- One half of a clamp that joins a cross brace to a leg of a drone's landing gear.
- Datum: where the two tube axes cross; both lie in the joint plane, with x along the leg.
- Leg: 20 mm tube that runs right through, with a 3.2 mm hole square to the plane at the crossing.
- Brace: 20 mm tube at -111.5 degrees from +x. It starts 16 mm from the crossing and has the same hole at 28 mm.
- The other half closes from the far side. M3 bolts pass through both tube holes, and two more at 42 mm along the brace, 17 mm to each side.
- Bolts may enter from either half, with a nut at the other end.
- Load: about 200 N along the brace in a hard landing.
- Mud, water and knocks.
- 800 a year.

Two tubes meeting at a slant need a shape that would be slow to machine, and 800 a year of this hand justifies a mould. Glass-filled nylon, PA6-GF30, takes knocks and doesn't corrode.

The half has walls of about 3 mm round both tubes. It holds the leg over 44 mm and reaches 50 mm along the brace, so it overlaps the brace by 34 mm. It stops 0.2 mm short of the joint plane, which lets the bolts squeeze the tubes before the halves touch.

The 200 N doesn't rely on grip alone: a bolt through each tube carries it in shear. The two outer bolts, in lugs beside the brace, keep the clamp's open end shut.

Every bolt hole ends in a hexagonal pocket 5.7 mm across flats and 2 mm deep. It holds a nut without a spanner, whichever side the bolt comes from. Bosses and open ends are tapered so that the part leaves the mould.

The part in build123d (millimetres):

```python
"""Brace tee right."""

from functools import cache
from math import cos, radians, sin
from build123d import *

CLEAR = {3: 3.4, 4: 4.5, 5: 5.5}
DRAFT = 1.5
LEG_D = 20
LEG_LEAN = 21.5
TEE_WALL = 3
TEE_GAP = 0.2
TEE_BRANCH = 50
TEE_LUG = 17
TEE_LUG_AT = 42
TEE_BOSS = 11
TEE_BOSS_H = 4
TRAP_FLATS, TRAP_DEEP = 5.7, 2  # each bolt hole ends in a hexagon that holds a nut
BRACE_TEE_RUN = 44
TEE_PAD = 13.4
BRANCH_PIN = 28
UP = (Align.CENTER, Align.CENTER, Align.MIN)


def polar(r, angle):
    return r * cos(radians(angle)), r * sin(radians(angle))


def rod(d, a, b):
    return Solid.make_cylinder(d / 2, (Vector(b) - Vector(a)).length, Plane(origin=a, z_dir=Vector(b) - Vector(a)))


def tee_bolts(angle):
    return [(Rot(0, 0, angle) * Pos(TEE_LUG_AT, s * TEE_LUG)).position for s in (-1, 1)]


def tee_pins(angle):
    """A bolt through each of the two tubes."""
    return [Vector(polar(r, angle)) for r in (0, BRANCH_PIN)]


def tee_room(run, angle):
    """The two tubes that a tee holds: one right through along x, one that ends short of it."""
    return rod(LEG_D, (-run / 2, 0, 0), (run / 2, 0, 0)) + rod(LEG_D, (0, 0, 0), (*polar(TEE_BRANCH, angle), 0))


@cache
def tee_half(run, angle):
    """Half of a clamp tee, above the plane of its tubes."""
    out = LEG_D + 2 * TEE_WALL
    with BuildPart() as half:
        add(rod(out, (-run / 2, 0, 0), (run / 2, 0, 0)))
        add(rod(out - 0.4, (0, 0, 0), (*polar(TEE_BRANCH, angle), 0)))
        with BuildSketch():
            with Locations(Rot(0, 0, angle) * Pos(TEE_LUG_AT, 0)):
                SlotCenterToCenter(2 * TEE_LUG, TEE_BOSS, rotation=90)
        extrude(amount=TEE_BOSS_H + TRAP_DEEP, taper=2)
        with Locations(*tee_pins(angle)):
            Cone(TEE_BOSS / 2 + 0.5, TEE_BOSS / 2 - 0.5, TEE_PAD + TRAP_DEEP, align=UP)
        add(tee_room(run, angle), mode=Mode.SUBTRACT)
        with Locations(*tee_pins(angle), *tee_bolts(angle)):
            Cylinder(CLEAR[3] / 2, TEE_PAD, align=UP, mode=Mode.SUBTRACT)
        for spots, floor in ((tee_pins, TEE_PAD), (tee_bolts, TEE_BOSS_H)):
            with BuildSketch(Plane.XY.offset(floor)), Locations(*spots(angle)):
                RegularPolygon(TRAP_FLATS / 2, 6, major_radius=False)
            extrude(amount=TRAP_DEEP, mode=Mode.SUBTRACT)
        # the three open ends lean back, for draft
        for spot in (Pos(run / 2, 0), Rot(0, 0, 180) * Pos(run / 2, 0), Rot(0, 0, angle) * Pos(TEE_BRANCH, 0)):
            with Locations(spot * Rot(0, -DRAFT, 0)):
                Box(4, out + 1, 2 * out, align=(Align.MIN, Align.CENTER, Align.CENTER), mode=Mode.SUBTRACT)
        split(bisect_by=Plane.XY.offset(TEE_GAP))
    return half.part


def make_brace_tee_left():
    return tee_half(BRACE_TEE_RUN, 90 + LEG_LEAN)


@cache
def make_brace_tee_right():
    with BuildPart() as half:
        add(mirror(make_brace_tee_left(), Plane.XZ, mode=Mode.PRIVATE))
    return half.part


result = make_brace_tee_right()
```
